- Datum: frame centre, x right, y forward, mm; all positions mirrored.
- Purpose: roof of a quadcopter frame and seat for its battery.
- Eight posts below, M3 screws from above: (32.5, 36), (30, -40), (19, -110.5), (21.5, 126).
- Battery: 150 × 50, strapped on through a foam pad 129 long. It presses with 50 N at full thrust, and its lead drops through at the tail.
- Camera: 20 wide, tilting about y = 108 between the front posts; it needs open space above.
- An action-camera mount bolts on near the nose at four points.
- Rotor discs of radius 102 turn about (145, 100) and (132, -114); stay outside them.
- Light weight matters. No carbon or glass dust in the shop.
- Needed: 5,000 a year.

The battery sets the thickness. Its 50 N, spread along the pad, bends the 76 mm span between centre posts by about 280 N mm. The plate is 46 mm wide there, and windows leave 25 mm, so 2 mm sheet sees 6 × 280 / (25 × 2²) = 17 MPa. Phenolic laminate carries that and routes without carbon or glass dust.

Six pairs of slanted windows save about 3 g. They are staggered along the plate, so no section loses more than 21 mm of width to them.

The nose is a fork whose two prongs reach the front posts and leave the camera open above. Four lugs with 4.8 mm holes take the action-camera mount. The widest pair spans 83 mm and still clears the rotor discs by 5 mm. A round notch 27 mm wide at the tail passes the battery lead. Screw holes have their lead-in on top.

The model, in CadQuery:

```python
"""Top plate."""

import cadquery as cq

M3_CLEAR = 3.2
LEAD_IN = 0.3  # on the side of each screw hole that the screw comes from
TOP_T = 2
NOSE_POST, FRONT_POST, REAR_POST, TAIL_POST = (21.5, 126), (32.5, 36), (30, -40), (19, -110.5)
TOP_OUTLINE = [(13.5, -115, 3), (23.3, -115, 4.5), (23.3, -99.5, 6), (18, -93, 6), (18, -55, 12), (26, -46, 6), (35.5, -44.5, 4.5),
               (34.5, -35, 4), (27, -34.5, 3), (23.2, -29, 5), (23.2, -21.5, 2), (27.5, -18, 1.8), (23.2, -14.5, 2), (23.2, 23, 8),
               (29, 29.5, 6), (37.5, 31.5, 4.5), (37, 41, 4), (28, 40.5, 4), (23.2, 44.5, 3), (23.2, 64.5, 4), (41.6, 65.7, 6), (41.6, 78.3, 6),
               (30.5, 78.8, 6), (24.5, 86, 8), (27, 96, 7), (39.5, 102.5, 6), (23.3, 133.5, 4.2), (15.8, 126.5, 3.5), (24.8, 109, 4),
               (15, 92, 10), (7, 86.5, 8)]
LEAD_NOTCH_R = 13.5
LUGS, LUG_HOLE = [(35.5, 72), (31, 104.5)], 4.8  # for an action camera's mount
NOSE_HOLE_Y, NOSE_HOLE = 78, 5
NOSE_WINDOW_Y, NOSE_WINDOW = 63.5, (11, 13.5, 2)
NOSE_SLOT = [(18.3, 42.5, 1.5), (18.3, 63, 2), (11.6, 68.8, 1.5), (11.6, 49.5, 2)]
NOSE_EYE = [(8.5, 76.5, 2), (14.5, 73, 2), (22, 82, 1.5), (13, 84.8, 3), (8.5, 81, 2)]
SMALL_CHEVRON, LARGE_CHEVRON = (4.3, 12.8, -72), (5.8, 17.3, -4)
CHEVRON_L, CHEVRON_PITCH, CHEVRON_COUNT, CHEVRON_R = 10.5, 23.2, 3, (1.5, 3)
SIDES = (1, -1)


def both_sides(*places):
    return [(side * x, y) for x, y in places for side in SIDES]


def flipped(corners):
    return [(-x, y, r) for x, y, r in reversed(corners)]


def whole(half):
    return half + flipped([corner for corner in half if corner[0]])


def rounded(corners):
    """A closed wire through corners (x, y, radius)."""
    face = cq.Face.makeFromWires(cq.Wire.makePolygon([cq.Vector(x, y, 0) for x, y, _ in corners], close=True))
    for x, y, radius in corners:
        if radius:
            corner = min(face.Vertices(), key=lambda v: (v.Center() - cq.Vector(x, y, 0)).Length)
            face = face.fillet2D(radius, [corner])
    return face.outerWire()


CENTRE_POSTS = both_sides(FRONT_POST, REAR_POST)
TAIL_POSTS, NOSE_POSTS = both_sides(TAIL_POST), both_sides(NOSE_POST)
SCREW_HOLE = M3_CLEAR, M3_CLEAR + 2 * LEAD_IN, 90  # diameter, diameter of the lead-in, its angle


def chevrons():
    """The corners of the slanted windows of top plate and pad, from the tail forward."""
    windows, (sharp, blunt) = [], CHEVRON_R
    for inner, outer, first in (SMALL_CHEVRON, LARGE_CHEVRON):
        for k in range(CHEVRON_COUNT):
            tip, sweep = first + k * CHEVRON_PITCH, outer - inner
            right = [(inner, tip, sharp), (inner, tip - CHEVRON_L, blunt), (outer, tip - CHEVRON_L - sweep, sharp), (outer, tip - sweep, blunt)]
            windows += [right, flipped(right)]
    return windows


outline = whole([(LEAD_NOTCH_R, TAIL_POST[1] + LEAD_NOTCH_R, LEAD_NOTCH_R - 0.5), *TOP_OUTLINE])
windows = [*chevrons(), NOSE_SLOT, flipped(NOSE_SLOT), NOSE_EYE, flipped(NOSE_EYE)]

window_w, window_l, window_r = NOSE_WINDOW
nose_window = (
    cq.Workplane("XY", origin=(0, NOSE_WINDOW_Y, 0))
    .box(window_w, window_l, TOP_T, centered=(True, True, False))
    .edges("|Z")
    .fillet(window_r)
)

result = (
    cq.Workplane("XY")
    .newObject([rounded(corners) for corners in (outline, *windows)])
    .toPending()
    .extrude(TOP_T)
    .cut(nose_window)
    .faces(">Z")
    .workplane(origin=(0, 0, TOP_T))
    .pushPoints(CENTRE_POSTS + TAIL_POSTS + NOSE_POSTS)
    .cskHole(*SCREW_HOLE)
    .pushPoints(both_sides(*LUGS))
    .hole(LUG_HOLE)
    .pushPoints([(0, NOSE_HOLE_Y)])
    .hole(NOSE_HOLE)
)
```
